A driverless pallet truck carries its sensor mast on a shelf inside the body; 200 shelves a year. Datum: the mast's axis on the shelf's top face, x across, y rearward.

- Below, two upright steel plates carry it, at x = ±45 to ±55, their top edges running from y = −75 to +32.
- On top stands the mast's foot, 204 × 72 mm, with four M8 screws at (±88, ±18).
- A split cable grip for a 44 mm hole sits on the axis.
- Two magnets, 8 mm across and 10 long, at (−111, −63) and (−111, +17), hold down a steel hatch whose underside is level with the top face.
- Worst load: 200 N on the mast from any side, 912 mm above the shelf.
- Room: x within ±150, y from −90 to +47.
- Indoors, dry.

The push puts 200 × 0.912 = 182 N·m into the foot. Fore and aft, the foot tips over its edge, 54 mm from the far pair of screws, so each of those pulls 1.7 kN. The screws stand 33 mm outside the supporting plates. Spread over about 60 mm of width, a 10 mm plate then bears 1,700 × 33 / 1,000 = 56 MPa, which suits S235.

Ten millimetres is also the magnets' length, so they sit flush in 8.1 mm through holes, glued.

The plate is 240 × 123 mm. Its width leaves 5 mm of metal outside the magnets, and its depth overhangs the supports by 8 mm at front and rear, which gives the weld a ledge. All holes are plain and through: 44 for the grip and 9 for the screws. One laser-cut blank does the job, with no bends. It is welded to its supports and powder-coated with them. A coat of 0.06 to 0.1 mm narrows the magnets' holes to less than 8 mm, so an 8.1 mm drill clears both after coating, before the magnets are glued in.

The part in build123d (millimetres):

```python
"""Mast shelf. Here z = 0 is its underside; the brief's datum, the top face, is at z = 10."""

from math import sin, tan, acos
from build123d import *

def corners(half_u, half_v, about=(0, 0)):
    return [(about[0] + i * half_u, about[1] + j * half_v) for i in SIDES for j in SIDES]


SIDES = (-1, 1)
CLEAR = {3: 3.4, 4: 4.5, 5: 5.5, 6: 6.6, 8: 9, 10: 11}  # clearance holes
SHELF_T = 10
SHELF_HALF = 120
SHELF_Y = (405, 528)
MAGNETS = [(-111, 425), (-111, 505)]
MAST_Y = 488
FOOT_BOLTS = corners(88, 18)
MAST_WAY = 44
CUT = Mode.SUBTRACT


def at_z(z):
    return Plane.XY.offset(z)


def lifted(sketch, plane):
    """The sketch on that plane, facing the plane's way."""
    return [plane * (f if f.normal_at().Z > 0 else -f) for f in sketch.sketch_local.faces()]


def outline(points, plane=Plane.XY):
    """A closed outline through corners (u, v) or (u, v, radius)."""
    spots, ends = [Vector(p[:2]) for p in points], []
    with BuildSketch() as sketch:
        with BuildLine():
            for k, (here, point) in enumerate(zip(spots, points)):
                back, on = (spots[k - 1] - here).normalized(), (spots[(k + 1) % len(spots)] - here).normalized()
                radius, half = point[2] if len(point) > 2 else 0, acos(max(-1, min(1, back.dot(on)))) / 2
                ends.append((here + back * radius / tan(half), here + on * radius / tan(half)))
                if radius:
                    ThreePointArc(ends[-1][0], here + (back + on).normalized() * radius * (1 / sin(half) - 1), ends[-1][1])
            for (_, start), (end, _) in zip(ends, ends[1:] + ends[:1]):
                if (end - start).length > 1e-6:
                    Line(start, end)
        make_face()
    return lifted(sketch, plane)


def oblong(u0, u1, v0, v1, plane=Plane.XY, radius=0):
    return outline([(u0, v0, radius), (u1, v0, radius), (u1, v1, radius), (u0, v1, radius)], plane)


def discs(across, spots=((0, 0),), plane=Plane.XY):
    with BuildSketch() as sketch:
        with Locations(*spots):
            Circle(across / 2)
    return lifted(sketch, plane)


def block(x0, x1, y0, y1, z0, z1, radius=0, mode=Mode.ADD):
    extrude(oblong(x0, x1, y0, y1, at_z(z0), radius), z1 - z0, mode=mode)


def holes(across, spots, plane, depth):
    extrude(discs(across, spots, plane), depth, mode=CUT)


with BuildPart() as shelf:
    block(-SHELF_HALF, SHELF_HALF, SHELF_Y[0] - MAST_Y, SHELF_Y[1] - MAST_Y, 0, SHELF_T, 5)
    holes(MAST_WAY, [(0, 0)], Plane.XY, SHELF_T)
    holes(CLEAR[8], FOOT_BOLTS, Plane.XY, SHELF_T)
    holes(8.1, [(x, y - MAST_Y) for x, y in MAGNETS], at_z(SHELF_T), -SHELF_T)

result = shelf.part
```
